Robot fingertips need a soft, grippy face: 120 a year, plus spares, because users peel it off to reach a screw beneath and then fit a new one.

Datum is the fingertip's joint, with y toward the nail side and z to the tip. The pad is stuck to a hard, rounded seat, sunk 1.3 mm into the fingertip's shell, which is cut to the pad's outline and stands level with it all round. Carried on past that outline, the seat's form is 26.8 mm wide at z = 17, with its front at y = -12.7; at z = 24 it is 24.6 mm wide, front at -13.1; at z = 35 it is 17 mm wide, front at -10. It closes at z = 39.2. The screw's head lies in a 4.5 mm hole at z = 33.5.

Below z = 13 the front must stay bare, because it folds toward the next link. The pad presses with 7 N in use and takes 30 N in a knock. It must also grip with the very end of the finger.

The pad has to grip, wear and be cheap to replace, so I choose NBR, pressed in a two-part mould that a milling shop can make itself.

It is a skin about 1.3 mm thick that follows the seat. That is soft enough to settle on an object, yet thin enough that the fingertip doesn't wobble on it. It starts at z = 14, just above the part that must stay bare, and wraps over the end of the finger, where small things are picked up.

Along the sides its edge stays in front of the fingertip's widest line. The mould can part along that edge and open without an undercut. Over the tip the pad ends in an arch of 12 mm radius, its top at y = 1.5, which leaves the nail side hard. The edge there is the full 1.3 mm thick. Carried on to y = 3.2, the skin would thin to less than 0.3 mm over the last 1.6 mm, and so thin an edge can lift and tear just where the finger picks things up. I ask the shell's designer to end the recess at y = 1.5 too, so that the shell still meets the pad's edge. The skin runs unbroken over the screw's hole and is bonded all over, so it hides the head and can still be peeled away.

The model, in build123d:

```python
"""Tip pad."""

import functools
import math
from build123d import *

PAD = 1.3
TIP_ROWS = [(-13, 16, -12.3, 14, 1.5, 2.4, 0.2, 1.6), (2, 16, -12.3, 13.8, 1.5, 2.4, 0.2, 1.6), (11, 15.7, -12.7, 12.9, 2.6, 2.4, 0.8, 2.4), (17, 14.7, -14, 12.3, 6, 2.2, 2.2, 4),
            (24, 13.6, -14.4, 11.8, 8, 2, 3.4, 5.2), (31, 12, -13.4, 10.6, 8, 2, 3.6, 5), (36, 9.6, -11, 9.2, 7, 2, 3, 4), (39.2, 6.8, -7.4, 8, 5, 1.8, 2, 2.5),
            (40.5, 4.2, -3.6, 7, 2.6, 1.4, 1, 1.4)]
TIP_PAD_EDGE = [(-10.6, 14), (-10.8, 20), (-10, 26), (-7.8, 31.5), (-4, 36), (0, 38.4), (2.6, 39.8), (4.8, 42)]  # y, z
TIP_PAD_END = (1.5, 12)                                                            # on the tip it ends in an arch under the white nail: y and radius. Further back its edge would be thin


def span(pair):
    return pair[1] - pair[0]


def even(rows, count):
    """Rows at even steps, on curves that pass through the given ones and never overshoot them."""
    steps = [math.hypot(b[0] - a[0], max(abs(v - u) for u, v in zip(a[1:4], b[1:4]))) for a, b in zip(rows, rows[1:])]
    rates = [[(v - u) / h for u, v in zip(a, b)] for a, b, h in zip(rows, rows[1:], steps)]
    slopes = [rates[0], *([2 * p * q / (p + q) if p * q > 0 else 0 for p, q in zip(a, b)] for a, b in zip(rates, rates[1:])), rates[-1]]
    out = []
    for i in range(count):
        s, k = i * sum(steps) / (count - 1), 0
        while k < len(steps) - 1 and s > steps[k]:
            s, k = s - steps[k], k + 1
        t, h = s / steps[k], steps[k]
        out.append([(1 + 2 * t) * (1 - t) ** 2 * a + t * (1 - t) ** 2 * h * p + t * t * (3 - 2 * t) * b + t * t * (t - 1) * h * q
                    for a, b, p, q in zip(rows[k], rows[k + 1], slopes[k], slopes[k + 1])])
    return out


def crowned(z, half, front, back, r_front, r_back, crown_front, crown_back):
    """A finger's section: flat sides, a crowned front and back, round corners."""
    edges, sides = [], []
    for top, r, crown, way in ((front, r_front, crown_front, -1), (back, r_back, crown_back, 1)):
        big = (half ** 2 + crown ** 2) / (2 * crown)
        lean = math.asin((half - r) / (big - r))
        y = top - way * (big - (big - r) * math.cos(lean))
        corner = lambda side, a: (side * (half - r + r * math.sin(a)), y + way * r * math.cos(a), z)
        edges += [Edge.make_three_point_arc(corner(way, math.pi / 2), corner(way, (lean + math.pi / 2) / 2), corner(way, lean)),
                  Edge.make_three_point_arc(corner(way, lean), (0, top, z), corner(-way, lean)),
                  Edge.make_three_point_arc(corner(-way, lean), corner(-way, (lean + math.pi / 2) / 2), corner(-way, math.pi / 2))]
        sides.append(y)
    return Face(Wire([*edges[:3], Edge.make_line((half, sides[0], z), (half, sides[1], z)), *edges[3:], Edge.make_line((-half, sides[1], z), (-half, sides[0], z))]))


def lofted(section, rows, count):
    with BuildPart(mode=Mode.PRIVATE) as form:
        loft([section(*row) for row in even(rows, count)])
    return form.part


@functools.cache
def tip_form(wall=0.0):
    sunk = lambda z: z - wall * (1 if z < 0 else max(z - 24, 0) / 16.5)
    return lofted(crowned, [(sunk(z), w - wall * min(w / 12, 1), f + wall * min(w / 12, 1), b - wall, max(rf - wall * min(w / 12, 1), 1), max(rb - wall, 1), cf * 0.9 ** wall, cb * 0.9 ** wall)
                            for z, w, f, b, rf, rb, cf, cb in TIP_ROWS], 14)


WIDE = (-40, 40)


def before_pad_edge():
    """All that lies on the palm side of the tip pad's edge."""
    (low, _), (high, _) = TIP_PAD_EDGE[0], TIP_PAD_EDGE[-1]
    with BuildPart(mode=Mode.PRIVATE) as room:
        with BuildSketch(Plane.YZ):
            with BuildLine():
                edge = Spline(*TIP_PAD_EDGE)
                Polyline(edge @ 1, (high, 50), (-25, 50), (-25, 0), (low, 0), edge @ 0)
            make_face()
        extrude(amount=WIDE[1], both=True)
    return room.part


@functools.cache
def tip_pad_room():
    end, r = TIP_PAD_END
    with BuildPart(mode=Mode.PRIVATE) as room:
        add(before_pad_edge())
        with BuildSketch(Plane.XY.offset(TIP_PAD_EDGE[0][1])):
            with Locations((0, end - r)):
                Circle(r)
            with Locations((0, end - r / 2)):
                Rectangle(span(WIDE), 2 * r, align=(Align.CENTER, Align.MAX))
        extrude(amount=WIDE[1], mode=Mode.INTERSECT)
        add(tip_form(PAD), mode=Mode.SUBTRACT)
    return room.part


with BuildPart() as pad:
    add(tip_form())
    add(tip_pad_room(), mode=Mode.INTERSECT)

result = pad.part
```
